The body-side half of a toy robot's right leg carries the hip joint and half of a roller in the sole; sizes are from the hip axis and from the leg's seam plane, toward the body. The torso's wall, closed round the joint in two halves, lies at 16.1 to 18.1 mm with a 13.3 mm bore; behind it a sprung nose 2.6 mm across presses on the joint from the front, at 18.6 to 22 mm, and must hold the leg every 14° from 28° back to 84° forward, where ribs 7 mm above and below the axis, starting at 22.5 mm, stop it. The roller, 32 mm across and 28.1 mm wide, has a 4 mm stub ending at 18.4 mm and turns 6 mm forward and 42 mm down, with the floor 58 mm down. A 2.6 × 8 mm tapping screw on the hip axis and glue join the outer half. Its three pegs, 2.6 mm across and 3 mm long, stand 35 mm forward and 45 mm down, 16 mm back and 42 mm down, and 21 mm straight down; its tongue, 1 mm thick and 1.3 mm high, enters the seam. Loads are a 90 N pull and a 0.34 N m twist; 60,000 a year.

Hip, shin and half a boot are one ABS moulding, with two slides round the spigot and one for the sole.

The spigot is 13 mm across and ends in a disc 21 mm across and 3.6 mm thick, shut in behind the torso's wall. Nine notches, 0.55 mm deep and 14° apart, take the sprung nose. A lug on the disc spans 68° of arc. Between two opposite ribs that leaves 180 − 68 = 112°, which is 28 + 84. The twist reaches it as 0.34 / 0.007 = 49 N, or about 2.5 MPa over its 2.4 × 8.3 mm root.

The screw passes down the spigot in a 7 mm bore, which also keeps the spigot's wall under 3 mm.

The sole is vaulted 7.5 mm inside its rim, with a window for the roller. It rises 1.05° from the heel, so the roller stands 0.6 mm proud and touches the floor. A socket with 0.16 to 0.25 mm of play round the stub carries it. Three holes take pegs of the outer half, and glue keeps the boot shut, which the one screw at the hip is too far away to do.

The part in FreeCAD (millimetres):

```python
"""Right leg inner. The origin is on the floor, 58 below the hip axis, in the seam plane: x runs toward the heel, y up, z toward the body. It is drawn as the left leg's half, with x toward the toe, and mirrored at the end."""

import math
import FreeCAD as App
import Part
from FreeCAD import Vector

WALL = 2
SKIN_DRAFT = 2
DRAFT = 1
RIB_DRAFT = 0.6
HIP_Z = 58
HIP_R, HIP_IN = 14.3, 15.8
SHIN_ROWS = [(16, -21, 27, 24, 18), (27, -19.5, 24.5, 21.5, 16.5), (41, -15.5, 18.5, 15.5, 14), (51, -12, 14.5, 10, 12.5), (55, -8, 10, 6, 8)]  # height, heel, toe, outer side, inner side
SHIN_FULL, SHIN_BLEND = 2.9, 2.5
FOOT_ROWS = [(-3, -25.5, 43.7, 26.6, 23.3), (12, -24.5, 43.5, 26, 23), (22, -23, 42.5, 25, 22), (26.5, -20, 34, 21, 18), (27.8, -12, 20, 11, 10)]
FOOT_FULL = 3.7
SOLE_RISE = 1.05  # degrees from the heel, so that the roller stands 0.6 proud
SOLE = [(-32, 0.2), (-10, 7.5, 25), (22, 7.5, 25), (50, 1)]  # its vault, from heel to toe
WINDOW = (31, 30, 6)  # length, width, corner
BALL_AT = (6, 16)
WELT_PROUD, WELT_SLOPE = 0.9, 3
WELT = [(-35, 13), (-18, 13, 8), (-11, 9, 8), (22, 9, 8), (30, 13, 8), (50, 13)]  # its upper edge from heel to toe, which steps down along the sides
PAD_ROWS = [(22, 5, 26.5, 6), (31, 5, 25, 7.5), (35.5, 5, 23.6, 10.5), (40.3, 5, 21.5, 7), (41, 5, 20.5, 6)]
PLAY = 0.25  # between mouldings that move on each other
LIP, LIP_H, LIP_PLAY, SEAM_GAP = 1, 1.3, 0.08, 0.25  # the tongue of a seam, from the outside; the limbs show a shadow line
PAST = 2  # how far the room of a shell reaches past its seam
CLEAR_D = 2.9
WELL_WALL, WELL_FLOOR = 1.3, 2
AXLE_D = 4
HIP_JOURNAL_R, HIP_BORE, DISC_FROM, DISC_TO, DETENT_R = 6.5, 7, 18.4, 22, 10.5
HIP_STEP = 14
HIP_RANGE = (-28, 84)
NOTCH_R = 1.5
NOTCH_DEEP = 0.55
HIP_LUG = (5.8, 8.2)
HIP_LUG_L = 3.2
LEG_PEGS, LEG_LIP_FROM = [(35, 13), (-16, 16), (0, 37)], 6.3
BALL_HALF = 14.2
STUB_TO = 18.7

ORIGIN, X, Z = Vector(0, 0, 0), Vector(1, 0, 0), Vector(0, 0, 1)


def slope(degrees):
    return math.tan(math.radians(degrees))


def polar(radius, degrees, about=(0, 0)):
    return about[0] + radius * math.cos(math.radians(degrees)), about[1] + radius * math.sin(math.radians(degrees))


def outline(corners):
    """A wire through the corners, each rounded by its radius."""
    ends = []
    for before, corner, after in zip([corners[-1], *corners], corners, [*corners[1:], corners[0]]):
        here = Vector(corner[0], corner[1], 0)
        radius = corner[2] if len(corner) > 2 else 0
        if not radius:
            ends.append((here,))
            continue
        back = (Vector(before[0], before[1], 0) - here).normalize()
        on = (Vector(after[0], after[1], 0) - here).normalize()
        half = back.getAngle(on) / 2
        leg = radius / math.tan(half)
        middle = (back + on).normalize() * (radius / math.sin(half) - radius)
        ends.append((here + back * leg, here + middle, here + on * leg))
    edges = []
    for end, following in zip(ends, [*ends[1:], ends[0]]):
        if len(end) > 1:
            edges.append(Part.Arc(*end).toShape())
        edges.append(Part.LineSegment(end[-1], following[0]).toShape())
    return Part.Wire(edges)


def widened(corners, by):
    """The corners of a counterclockwise outline whose sides have moved out."""
    moved = []
    for before, corner, after in zip([corners[-1], *corners], corners, [*corners[1:], corners[0]]):
        here = Vector(corner[0], corner[1], 0)
        to = (here - Vector(before[0], before[1], 0)).normalize()
        on = (Vector(after[0], after[1], 0) - here).normalize()
        step = by / (1 + to.dot(on))
        radius = corner[2] + math.copysign(by, to.cross(on).z) if len(corner) > 2 else 0
        moved.append((here.x + (to.y + on.y) * step, here.y - (to.x + on.x) * step, radius))
    return moved


def prism(corners, z0, z1, draft):
    """The outline stands at z0 and widens toward z1 by the draft."""
    low = outline(corners).translated(Vector(0, 0, z0))
    high = outline(widened(corners, (z1 - z0) * slope(draft))).translated(Vector(0, 0, z1))
    return Part.makeLoft([low, high], True, True)


def peg(x, y, z0, z1, d):
    """A round boss, pin or hole of diameter d at z0, which widens toward z1 by the draft."""
    length = abs(z1 - z0)
    return Part.makeCone(d / 2, d / 2 + length * slope(RIB_DRAFT), length, Vector(x, y, z0), Vector(0, 0, math.copysign(1, z1 - z0)))


def upright(corners):
    """A face in the xz plane."""
    return Part.Face(outline(corners)).rotated(ORIGIN, X, 90)


def turned(profile, start=0, arc=360):
    """A profile of (radius, z) revolved about z."""
    return upright(profile).rotated(ORIGIN, Z, start).revolve(ORIGIN, Z, arc)


def across(profile, half=60):
    """A profile of (depth, height) drawn out along x."""
    points = [Vector(-half, y, z) for z, y in profile]
    return Part.Face(Part.makePolygon([*points, points[0]])).extrude(Vector(2 * half, 0, 0))


def deeper(solid, z=0):
    return solid.common(Part.makeBox(400, 400, 200, Vector(-200, -200, z)))


def faired(rows, wall=0):
    """Fine rows on the smooth curve that the given rows steer; with a wall, those of the room inside."""
    for _ in range(5):
        rows = [rows[0], *(tuple(u + (v - u) * t for u, v in zip(a, b)) for a, b in zip(rows, rows[1:]) for t in (0.25, 0.75)), rows[-1]]
    if not wall:
        return rows
    low, high, room = rows[0][0], rows[-1][0], []
    for row in rows:
        y = low + wall + (row[0] - low) * (1 - 2 * wall / (high - low))
        near = [(r, math.sqrt(max(wall**2 - (r[0] - y) ** 2, 0))) for r in rows if abs(r[0] - y) <= wall + 1e-9]
        room.append((y, max(r[1] + t for r, t in near), min(r[2] - t for r, t in near), min(r[3] - t for r, t in near), row[4]))
    return room


def evenly(points, count):
    """So many points at equal steps along a fine line."""
    run = [0]
    for a, b in zip(points, points[1:]):
        run.append(run[-1] + math.dist(a, b))
    spots = []
    for k in range(count):
        s = run[-1] * k / (count - 1)
        i = min(sum(r <= s for r in run), len(run) - 1) - 1
        spots.append(tuple(u + (v - u) * (s - run[i]) / (run[i + 1] - run[i]) for u, v in zip(points[i], points[i + 1])))
    return spots


def section(y, x0, x1, depth, full, past=0.6, tip=0):
    """Half a rounded section, which starts a little before the seam. Its sides lean in by the draft, and its plane tips."""
    fine = []
    for k in range(401):
        turn = math.pi / 2 * (1 - math.cos(k * math.pi / 400))
        z = (depth + past) * abs(math.sin(turn)) ** (2 / full) - past
        half = (x1 - x0) / 2 - z * slope(SKIN_DRAFT)
        fine.append(((x0 + x1) / 2 + half * math.copysign(abs(math.cos(turn)) ** (2 / full), math.cos(turn)), y + tip * z, z))
    points = [Vector(*p) for p in evenly(fine, 21)]
    curve = Part.BSplineCurve()
    curve.interpolate(Points=points, Parameters=[float(k) for k in range(21)])
    return Part.Wire([curve.toShape(), Part.LineSegment(points[-1], points[0]).toShape()])


def body(rows, wall=0, count=24):
    """A sculpted half body from its seam outward, or with a wall the room inside it. Both of its ends have draft."""
    rows = evenly(faired(rows, wall), count)
    low, high = rows[0][0], rows[-1][0]
    sections = [section(*row, 2.5 if wall else 0.6, slope(DRAFT) * (low + high - 2 * row[0]) / (high - low)) for row in rows]
    return deeper(Part.makeLoft(sections, True, False, False, 8), -PAST if wall else 0)


def splined(edge):
    """A line or an arc as it is, any other edge as a spline through points along it."""
    points = edge.discretize(Number=5 + round(edge.Length))
    first, middle, last = points[0], points[len(points) // 2], points[-1]
    if all(p.distanceToLine(first, last - first) < 1e-7 for p in points[1:-1]):
        return edge
    circle = Part.Circle(first, middle, last)
    if all(abs(p.distanceToPoint(circle.Center) - circle.Radius) < 1e-7 for p in points):
        return edge
    ends = sorted((v.Point for v in edge.Vertexes), key=lambda p: p.distanceToPoint(first))
    curve = Part.BSplineCurve()
    curve.interpolate([ends[0], *points[1:-1], ends[-1]])
    return curve.toShape()


def seam_band(skin, outside, inside, z0, z1):
    """A band that follows the seam of a half body, from so far inside its outline to so far."""
    seam = [face for face in skin.Faces if isinstance(face.Surface, Part.Plane) and abs(face.CenterOfMass.z) < 1e-4]
    rim = max(seam, key=lambda face: face.Area).OuterWire
    outer, inner = (
        Part.Face(Part.Wire([splined(edge) for edge in rim.makeOffset2D(-by).Wires[0].OrderedEdges])).translated(Vector(0, 0, z0)).extrude(Vector(0, 0, z1 - z0))
        for by in (outside, inside)
    )
    return outer.cut(inner)


def rebate(skin):
    return seam_band(skin, LIP - LIP_PLAY, WALL + 0.6, -1, LIP_H + 0.2)


def creases(leg):
    """Where the shin meets the foot, off the seam."""
    low, high = FOOT_ROWS[0][0] + 1, SHIN_ROWS[-1][0] - 1
    return [edge for edge in leg.Edges if edge.CenterOfMass.z > 0.1 and low < edge.CenterOfMass.y < high]


def well(x, y, z0, z1, bore):
    """The tube down which a screw is driven."""
    return peg(x, y, z0, z1, bore + 2 * WELL_WALL)


def well_hole(x, y, z0, z1, bore):
    radius = bore / 2
    hole = turned([(0, -2), (CLEAR_D / 2, -2), (CLEAR_D / 2, WELL_FLOOR), (radius, WELL_FLOOR), (radius + (z1 - z0) * slope(RIB_DRAFT), z1 - z0), (0, z1 - z0)])
    return hole.translated(Vector(x, y, z0))


def leg_rows(rows, full, proud=0):
    return [(y, heel - proud, toe + proud, inner + proud, full) for y, heel, toe, _, inner in rows]


def above_sole(y, draft=RIB_DRAFT):
    return across([(-5, y - 5 * slope(draft)), (35, y + 35 * slope(draft)), (35, 90), (-5, 90)])


def above_floor():
    return above_sole(0).rotated(Vector(FOOT_ROWS[0][1], 0, 0), Z, SOLE_RISE)


def leg_body(wall=0, blend=0):
    """Half of a leg: hip barrel, shin and foot, still open below the sole; or the room inside."""
    end = HIP_IN - wall
    shin = body(leg_rows(SHIN_ROWS, SHIN_FULL), wall, 12)
    foot = body(leg_rows(FOOT_ROWS, FOOT_FULL), wall, 16)
    leg = shin.fuse(foot).removeSplitter()
    if blend:
        leg = leg.makeFillet(blend, creases(leg))
    leg = leg.fuse(body([(*row, 5) for row in PAD_ROWS], wall, 14)).removeSplitter()
    hip = turned([(0, -4), (HIP_R + 0.1 - wall, -4), (HIP_R - 0.3 - wall, end, 2.5 - wall), (0, end)], -90)
    hip = deeper(hip, -PAST if wall else 0).translated(Vector(0, HIP_Z, 0))
    return leg.fuse(hip).removeSplitter()


def leg_skin():
    welt = body(leg_rows(FOOT_ROWS, FOOT_FULL, WELT_PROUD), 0, 16)
    welt = welt.cut(prism([*WELT, (WELT[-1][0], 40), (WELT[0][0], 40)], -1, 30, WELT_SLOPE))
    leg = leg_body(blend=SHIN_BLEND).fuse(welt).removeSplitter()
    return leg.common(above_floor())


def leg_half(inner):
    """A sole vaulted in its rim, with the window and a socket for the roller."""
    sole = prism([*SOLE, *((x, y + WALL, *rest) for x, y, *rest in SOLE[::-1])], 0, 30, RIB_DRAFT)
    x, half, wide, deep = BALL_AT[0], WINDOW[0] / 2, WINDOW[1] / 2, STUB_TO + 1.5
    room = leg_body(WALL).cut([sole, peg(*BALL_AT, BALL_HALF + 0.4, 30, AXLE_D + 3.4), *inner])
    leg = leg_skin().cut(room)
    window = upright([(x - half - 0.2, -2), (x + half + 0.2, -2), (x + half - 0.2, wide, WINDOW[2]), (x - half + 0.2, wide, WINDOW[2])])
    window = window.translated(Vector(0, SOLE[1][1] - 1.5, 0)).extrude(Vector(0, WALL + 0.6 + 1.5, 0))
    leg = leg.cut(window)
    socket = turned([(0, BALL_HALF), (AXLE_D / 2 + 1, BALL_HALF), (AXLE_D / 2 + PLAY, BALL_HALF + 0.8), (AXLE_D / 2 + 0.16, deep), (0, deep)])
    return leg.cut(socket.translated(Vector(*BALL_AT, 0)))


def make_left_leg_inner():
    """It carries the hip's spigot, with a notched disc and a stop lug."""
    steps = range(HIP_RANGE[0], HIP_RANGE[1] + 1, HIP_STEP)
    hip = Vector(0, HIP_Z, 0)
    leg = leg_half([well(0, HIP_Z, 0, 18, HIP_BORE), *(peg(*at, 0, 30, 5.2) for at in LEG_PEGS)])
    skin = leg_body()
    leg = leg.cut(rebate(skin).common(above_sole(LEG_LIP_FROM - 0.3, 0)))
    leg = leg.cut(seam_band(skin, -3, WALL + 0.3, -1, SEAM_GAP))
    spigot = turned([(0, HIP_IN - 1), (HIP_JOURNAL_R, HIP_IN - 1), (HIP_JOURNAL_R, DISC_FROM), (DETENT_R, DISC_FROM), (DETENT_R - 0.05, DISC_TO), (0, DISC_TO)], 180)
    leg = leg.fuse(spigot.translated(hip)).removeSplitter()
    r0, r1 = HIP_LUG
    z0, z1 = DISC_TO - 1, DISC_TO + HIP_LUG_L
    lug = turned([(r0, z0), (r1, z0), (r1, z1), (r0, z1)], 90 - HIP_RANGE[0], 180 - HIP_RANGE[1] + HIP_RANGE[0])
    leg = leg.fuse(lug.translated(hip)).removeSplitter()
    leg = leg.cut([peg(*polar(DETENT_R + NOTCH_R - NOTCH_DEEP, -step, (0, HIP_Z)), DISC_FROM - 0.5, DISC_TO + 1, 2 * NOTCH_R) for step in steps])
    return leg.cut([well_hole(0, HIP_Z, 0, 26, HIP_BORE), *(peg(*at, 11, -1, 2.8) for at in LEG_PEGS)])


result = make_left_leg_inner().mirror(ORIGIN, X)
Part.show(result)
```
